The top plate of a lifting table is 10 mm thick and bends between its supports. A stiffener is needed under each long edge. Take the plate's centre as datum, with y toward the rear.

- Plate edge: 245 mm from the centre line. Moving pin heads reach out to 231 mm.
- At y = 225 mm a welded steel roller channel begins. Its 8 mm web lies 234 to 242 mm out and hangs 90 mm below the plate. The stiffener must carry on from it.
- The front pivot is at y = −485 mm. Its block is bolted to the plate and reaches back to y = −423 mm.
- Bending on one side, payload all on that side: 1.5 kN m at the channel, falling evenly to 0.5 kN m at y = −450 mm.
- 400 a year.

An upright flat bar gives the most stiffness in the 14 mm between pin heads and plate edge. It is laser-cut from 8 mm S355, so it lines up with the channel's web and the two are welded end to end.

At the channel it is 90 mm deep, matching the web without a step. Its modulus there is 8 × 90² / 6 = 10,800 mm³. Even without help from the plate, stress is 1.5 × 10⁶ / 10,800 = 139 MPa.

The full depth runs from y = 225 to −200 mm. From there the lower edge rises to 30 mm depth at y = −450 mm, following the falling moment. That end overlaps the pivot block's foot by 27 mm. Where the foot stops, the bar is 36 mm deep; even alone it would see 0.54 × 10⁶ / 1,770 = 305 MPa, under the 355 MPa yield. The bar is coated together with the frame.

The part in build123d (millimetres):

```python
"""Side bar, drawn lying on its side: x is the brief's y, from the plate's centre toward the rear; y points up from the plate's underside; z is the bar's thickness."""

import math
from build123d import *

HEIGHT = 665
LIFT_TRAVEL = 1000
PLATFORM_T = 10
PAD_T = 6
PLATFORM_Z = HEIGHT - PAD_T - PLATFORM_T
WEB_LOW = 270
ARM_L = 980
ROLLER_D = 73
CHANNEL_H = 90
CHANNEL_WALL = 8
CHANNEL_L = 296
FRAME_T = 10
SIDE_BAR_Y = -450
PIVOT_H = CHANNEL_WALL + ROLLER_D / 2
BASE_TOP = WEB_LOW + FRAME_T
UPPER_Z = PLATFORM_Z - FRAME_T
LOW_PIVOT_Z, TOP_PIVOT_Z = BASE_TOP + PIVOT_H, UPPER_Z - PIVOT_H
STAGE_H = (TOP_PIVOT_Z - LOW_PIVOT_Z) / 2
ANGLE_DOWN, ANGLE_UP = (math.degrees(math.asin(h / ARM_L)) for h in (STAGE_H, STAGE_H + LIFT_TRAVEL / 2))
PIVOT_Y = ARM_L / 2 * math.cos(math.radians(ANGLE_DOWN))
ROLLER_TRAVEL = round(2 * PIVOT_Y - ARM_L * math.cos(math.radians(ANGLE_UP)))
CHANNEL_Y = round(PIVOT_Y - ROLLER_TRAVEL / 2)


def outline(points, r=0):
    """A closed outline, its corners rounded by r."""
    area = sum(a[0] * b[1] - a[1] * b[0] for a, b in zip(points, points[1:] + points[:1]))
    with BuildSketch(mode=Mode.PRIVATE) as shape:
        Polygon(*(points if area > 0 else points[::-1]), align=None)
        if r:
            fillet(shape.vertices(), r)
    return shape.sketch


end = CHANNEL_Y - CHANNEL_L / 2
with BuildPart() as bar:
    with BuildSketch():
        add(outline([(SIDE_BAR_Y, 0), (SIDE_BAR_Y, -30), (SIDE_BAR_Y + 250, -CHANNEL_H), (end, -CHANNEL_H), (end, 0)]))
    extrude(amount=CHANNEL_WALL)

result = bar.part
```
